This bracket holds one gear motor of a four-motor kit car. Datum: the middle of the gearbox, at its mounting holes.

- Gearbox: 18.8 mm wide, 22.5 high, edges rounded 0.6. Two 3 mm holes, one above the other, 17.5 apart.
- Lengthwise hexagon stub of the side beam, 6.2 mm over flats, 17 mm inboard. Its shoulder is 3.15 mm toward the car's middle.
- Twelve-point socket, 6.28 mm over flats and 8.7 deep, facing outward on the same level; its mouth is 22 mm inboard.
- The gearbox ends 5.8 mm toward the car's middle; cross beams begin 5 mm the other way.
- The wheel's face is 19.5 mm outboard.
- Load: 4.4 N at the wheel, 33 mm outboard and 20.5 mm toward the car's end, plus 0.055 N m about the axle.
- The motor goes in from outside, by hand, without tools.

80,000 a year.

Fitting without tools suggests a snap, so the collar is a C-shaped clip in moulded ABS, 9 mm long, open outward.

- **Arms:** 1.7 mm thick. Their barbs spread 1.2 mm each as the gearbox enters; root strain is 1.5 x 1.7 x 1.2 / 19² = 0.85 %. The barbs then reach 0.6 mm onto the flat, past the rounded edge.
- **Ribs:** the walls stand 0.1 mm clear, and small crush ribs press the case by 0.04 mm, so it does not rock.
- **Pegs:** two, 2.8 mm across, take the torque: (4.4 x 20.5 + 55) / 17.5 = 8.3 N each.

Inboard, an eye takes the side beam's stub, and a hexagon stub reaches 8.4 mm into the socket. It sees 4.4 x 50 = 220 N mm, about 12 MPa over 18 mm³. A thin gusset braces the clip's back to the eye. The tool parts through pegs, gusset and stub.

The part in build123d (millimetres):

```python
"""Motor collar. A clip round the gearbox, open toward +x; z runs along the gearbox from its mounting holes."""

import math
from build123d import *

DRIVE_Y = 35.5  # middle of a gearbox
SIDE_Y = 18.5  # side beams
FLATS = 6.2  # across a shaft's flats, and a beam's thickness
PUSH_PLAY = 0.08  # a hole is this much larger than its shaft: only the beads grip
BEAD_H, BEAD_W, BEAD_AT = 0.1, 0.25, 1.15  # four crush beads make a push fit 0.12 tight: about 35 N in a beam, 20 N in an eye
STAR_CORNER, SHAFT_CORNER = 0.7, 0.3  # the hole's points are rounded, the shaft's edges broken
RIB_TIP = 3.4  # from a shaft's axis
RIB_T = 2.2
FLUTE_W, FLUTE_DEPTH = 1.7, 0.45  # along the flats of a fluted shaft; the collar's stub is plain
LEAD_IN = 0.6
DRAFT = 1
SMALL_HOLE, SMALL_PITCH = 1.6, 2.5
EYE_R = 4.85
COUPLER_L = 27
COUPLER_SOCKET = 8.7
CASE_W = 22.5
CASE_T = 18.8
MOUNT_X, MOUNT_Y, MOUNT_HOLE = -20.5, 8.75, 3  # TT mounting holes
COLLAR_FROM, COLLAR_TO, COLLAR_WALL = -26, -17, 1.7
COLLAR_HOOK_L, COLLAR_TIP_R, GUSSET_T = 4, 1.8, 1.3
COLLAR_BARB = 1.3  # reaches past the case's round edge and 0.6 onto its flat
COLLAR_PLAY, COLLAR_GRIP = 0.1, 0.04  # the walls stand clear; ribs and barbs have no draft and press the case all along the clip
COLLAR_RIB_W, COLLAR_RIB_AT = 0.8, 6.5
COLLAR_PEG_D, COLLAR_PEG_L = MOUNT_HOLE - 0.2, 3
COLLAR_STUB = SIDE_Y - COUPLER_L / 2 + COUPLER_SOCKET - 0.3  # inside the coupler


def slope(angle):
    return math.tan(math.radians(angle))


def hexagon(inset=0):
    with BuildSketch() as outline:
        RegularPolygon((FLATS + PUSH_PLAY) / 2 - inset, 6, major_radius=False)
        fillet(outline.vertices(), STAR_CORNER)
    return outline.sketch


def star(inset=0):
    """The twelve-point hole."""
    with BuildSketch() as hole:
        for turn in (0, 30):
            add(hexagon(inset), rotation=turn)
    return hole.sketch


def shaft_section(fluted=False):
    """A hexagon with four grooves: ribs along x, flats with two crush beads each toward y."""
    corner, top, edge = FLATS / math.sqrt(3), FLATS / 2, FLATS / 2 * slope(30)
    groove = [(edge + 0.55, RIB_T / 2 + 0.25), (edge + 0.5, top - 0.5 / slope(30))] if fluted else [(edge + 0.1, RIB_T / 2)]
    quarter = [(RIB_TIP, (corner - RIB_TIP) / slope(30)), (corner - RIB_T / 2 * slope(30), RIB_T / 2), *groove]
    quarter += [(edge + fluted * SHAFT_CORNER / 2, top - SHAFT_CORNER), (edge - SHAFT_CORNER, top)]
    quarter += [(BEAD_AT + BEAD_W / 2, top), (BEAD_AT, top + BEAD_H), (BEAD_AT - BEAD_W / 2, top)]
    half = quarter + [(FLUTE_W / 2, top), (0, top - FLUTE_DEPTH), (-FLUTE_W / 2, top)] * fluted + [(-x, y) for x, y in quarter[::-1]]
    with BuildSketch() as section:
        Polygon(*half, *[(-x, -y) for x, y in half], align=None)
    return section.sketch


def shaft(start, end, tips=(False, True), fluted=False):
    """A length of kit shaft along x, flats toward z, with a lead-in at each free tip."""
    rows = [(start, 0.85), (start + LEAD_IN, 1)] if tips[0] else [(start, 1)]
    rows += [(end - LEAD_IN, 1), (end, 0.85)] if tips[1] else [(end, 1)]
    with BuildPart() as length:
        loft([Plane.YZ.offset(x) * shaft_section(fluted).face().scale(size) for x, size in rows], ruled=True)
    return length.part


def row(first, last, pitch=SMALL_PITCH):
    """Places along x, from first toward last."""
    step = math.copysign(pitch, last - first)
    return [(first + k * step, 0) for k in range(int(abs(last - first) / pitch + 1e-6) + 1)]


def eye(thickness, shoulder=True):
    """A ring round a star hole along z, with a square shoulder toward +x."""
    with BuildPart() as ring:
        with BuildSketch():
            Circle(EYE_R)
            if shoulder:
                Polygon((0, -RIB_TIP - 0.5), (EYE_R + 0.05, -RIB_TIP - 0.2), (EYE_R + 0.05, RIB_TIP + 0.2), (0, RIB_TIP + 0.5), align=None)
        extrude(amount=thickness / 2, both=True, taper=DRAFT)
        extrude(star(), amount=thickness, both=True, mode=Mode.SUBTRACT)
    return ring.part


inside, half, reach = CASE_T / 2 + COLLAR_PLAY, CASE_W / 2 + COLLAR_PLAY, SIDE_Y - DRIVE_Y
back, top, tip = -inside - COLLAR_WALL, half + COLLAR_WALL, inside + COLLAR_HOOK_L
barb, proud = half - COLLAR_BARB, COLLAR_PLAY + COLLAR_GRIP
low, high = COLLAR_FROM - MOUNT_X, COLLAR_TO - MOUNT_X
arm = [(back, top), (tip, top), (tip, top - 1.5), (inside + 1, barb), (inside, barb), (inside, half), (-inside, half)]
with BuildPart() as collar:
    with BuildSketch(mode=Mode.PRIVATE) as clip:
        Polygon(*[(x, -y) for x, y in arm], *arm[::-1], align=None)
        fillet(clip.vertices().group_by(Axis.X)[0], 0.9)
    extrude(clip.sketch, amount=high, dir=(0, 0, 1), taper=0.6)
    extrude(clip.sketch, amount=-low, dir=(0, 0, -1), taper=0.6)
    with BuildSketch(Plane.XZ) as plan:  # the arms' tips are rounded
        Polygon((back - 1, low), (tip - 0.1, low), (tip - 0.1, high), (back - 1, high), align=None)
        fillet(plan.vertices().group_by(Axis.X)[-1], COLLAR_TIP_R)
    extrude(amount=top + 1, both=True, mode=Mode.INTERSECT)
    with BuildSketch(Plane.XY.offset(low)):  # crush ribs on the back wall and the arms, and the barbs' lands
        for side in (1, -1):
            with Locations(Location((proud - inside, side * COLLAR_RIB_AT), -90), *[Location((x, side * (half - proud)), 90 + 90 * side) for x in (COLLAR_RIB_AT, -COLLAR_RIB_AT)]):
                Polygon((0, 0), (-COLLAR_RIB_W / 2, -2 * proud), (COLLAR_RIB_W / 2, -2 * proud), align=None)
            with Locations((inside, side * (half - COLLAR_BARB / 2 + 0.15))):
                Rectangle(2 * proud, COLLAR_BARB + 0.1)
    extrude(amount=high - low)
    with BuildSketch():
        Polygon((back + 0.3, top - 0.5), (reach + 1, EYE_R - 0.6), (reach + 1, 0.6 - EYE_R), (back + 0.3, 0.5 - top), align=None)
    extrude(amount=GUSSET_T / 2, both=True, taper=DRAFT)
    with BuildSketch():
        with Locations(((back + reach) / 2 + 0.3, 0)):
            Rectangle(back - reach, 2 * RIB_TIP)
    extrude(amount=FLATS / 2, both=True, taper=DRAFT)
    with Locations(Location((reach, 0), 180)):
        add(eye(FLATS))
        add(shaft(EYE_R - 0.1, COLLAR_STUB))
        with Locations(*row(EYE_R + 1.5, EYE_R + 7)):
            Hole(SMALL_HOLE / 2)
    extrude(Pos(reach, 0) * star(), amount=FLATS, both=True, mode=Mode.SUBTRACT)
    with BuildSketch(Plane.YZ.offset(-inside - 0.1)):  # pegs in the gearbox's mounting holes take its torque
        with GridLocations(2 * MOUNT_Y, 0, 2, 1):
            Circle(COLLAR_PEG_D / 2)
    extrude(amount=COLLAR_PEG_L - LEAD_IN)
    extrude(collar.faces(Select.LAST).sort_by(Axis.X)[-2:], amount=LEAD_IN, taper=20)

result = collar.part
```
